The lower shell of a drill's battery, on which the 2.5 kg tool also stands. Datum: the centre of its underside.

- Cells: nine, 23 x 43 mm, upright in three rows of three at 23.1 mm pitch, with 0.3 mm links beneath.
- Two of the gaps between four cells, those toward the tool's rear, must stay free for leads, fuse and sensor.
- Lid: meets the tub at a height of 36 mm, outline 80 x 78 mm with 18 mm corners and 2.2 mm walls. It is joined for good and must find its place by itself. Four finger flutes run on from the lid, of 8 mm radius and 1.15 mm deep, 22 mm either side of the middle on the 80 mm sides.
- Two latches, one on each 80 mm side: a springy leg 23 mm wide and 1.8 mm thick, its inner face 35.4 mm from the middle, to be held fast up to 18 mm. Its button starts at 27 mm and must move inward.
- The shell must not feed a fire. 30,000 a year.

Flame resistance and toughness in a fall point to PC-ABS V0, injection moulded. The walls and floor are 2.2 mm, with 0.6° of draft, and the bottom edge is chamfered. The wall thins to about 1 mm in the flutes and to 1.4 mm behind the latch feet. The chamfer goes 1.6 mm in and only 1.6 mm up, which leaves 1.4 mm where the latch slots come down to it. A rise of 3.5 mm would leave only 0.7 mm there, too little for an edge that lands first in a fall.

Each latch foot stands in a socket, a slot between two blocks and the outer wall, 1.86 mm wide at the floor. Its draft opens it to 2.2 mm at 18 mm, so the foot must be glued in to hold fast. The blocks lie in the hollows between the round cells, so they cost no width. They end at 18 mm, and above that the leg is free to bend.

The cells must not lean on the latches, so two hollow posts, 9.4 mm across, fill the front gaps between them. The rear gaps stay open for the wiring.

Two windows, 24 mm wide and open at the seam, let the buttons through. The core forms them, so the mould needs no slides. A tongue, 1 mm thick and 1.2 mm high, locates the lid for welding. It runs only along the two sides without latches. The weld seam itself still lacks an energy director.

The part in build123d (millimetres):

```python
"""Battery tub."""

from build123d import *

BASE = (Align.CENTER, Align.CENTER, Align.MIN)
RIB_DRAFT = 0.6
PACK = (80, 78)
PACK_R = 18
PACK_WALL = 2.2
PACK_SEAM = 36
PACK_FLUTES = 22
LATCH_W = 23
LATCH_Z = (27, 49.3)
FLUTE_R = 8
FLUTE_DEPTH = 1.15
PACK_CHAMFER = (1.6, 1.6)  # in, up: a higher one would thin the wall at the foot of the latch slots
FLUTE_PLACES = [(x, side * (PACK[1] / 2 + FLUTE_R - FLUTE_DEPTH)) for x in (PACK_FLUTES, -PACK_FLUTES) for side in (1, -1)]
LATCH_LEG = (35.4, 37.2)
LATCH_ROOT = 18
PACK_TONGUE = (1, 1.2, 60)
CELL_PITCH = 23.1


def pack_outline(less=0):
    with BuildSketch() as outline:
        RectangleRounded(PACK[0] - 2 * less, PACK[1] - 2 * less, PACK_R - less)
    return outline.sketch


def pack_tongue(play=0):
    """Locates the lid on the tub for welding; with play, the lid's rebate."""
    thick, high, span = PACK_TONGUE
    with BuildPart() as tongue:
        with BuildSketch(Plane.XY.offset(PACK_SEAM)):
            add(pack_outline(PACK_WALL - thick - play))
            add(pack_outline(PACK_WALL + play), mode=Mode.SUBTRACT)
            Rectangle(PACK[0], span + 2 * play, mode=Mode.INTERSECT)
        extrude(amount=high + play)
    return tongue.part


def tub_windows():
    with BuildPart() as windows:
        with BuildSketch(Plane.XZ):
            with Locations((0, PACK_SEAM)):
                Trapezoid(LATCH_W + 1, PACK_SEAM - LATCH_Z[0] + 0.5, 89, rotation=180, align=(Align.CENTER, Align.MIN))
        extrude(amount=PACK[1] / 2 + 2, both=True)
    return windows.part


with BuildPart() as tub:
    with BuildSketch(Plane.XY.offset(PACK_SEAM)):
        add(pack_outline())
    extrude(amount=-PACK_SEAM, taper=RIB_DRAFT)
    chamfer(tub.edges().group_by(Axis.Z)[0], *PACK_CHAMFER, reference=tub.faces().sort_by(Axis.Z)[0])
    with BuildSketch(Plane.XY.offset(PACK_SEAM)):
        add(pack_outline(PACK_WALL))
    extrude(amount=PACK_WALL - PACK_SEAM, taper=RIB_DRAFT, mode=Mode.SUBTRACT)
    with Locations(*FLUTE_PLACES):
        Cone(FLUTE_R + 0.38, FLUTE_R, PACK_SEAM, align=BASE, mode=Mode.SUBTRACT)
    with BuildSketch(Plane.XY.offset(PACK_WALL)):  # a socket for the foot of each latch
        with GridLocations(LATCH_W - 3.6, 2 * LATCH_LEG[0], 2, 2):
            Rectangle(7.4, 3.8)
        with Locations((-CELL_PITCH / 2, CELL_PITCH / 2), (-CELL_PITCH / 2, -CELL_PITCH / 2)):  # posts between the cells keep them off the latches
            Circle(4.7)
            Circle(3.2, mode=Mode.SUBTRACT)
    extrude(amount=LATCH_ROOT - PACK_WALL, taper=1)
    with BuildSketch(Plane.XY.offset(PACK_WALL)):
        with GridLocations(1, sum(LATCH_LEG), 1, 2):
            Rectangle(LATCH_W + 0.2, LATCH_LEG[1] - LATCH_LEG[0] + 0.06)
    extrude(amount=LATCH_Z[0], taper=-RIB_DRAFT, mode=Mode.SUBTRACT)
    add(tub_windows(), mode=Mode.SUBTRACT)
    add(pack_tongue())

result = tub.part
```
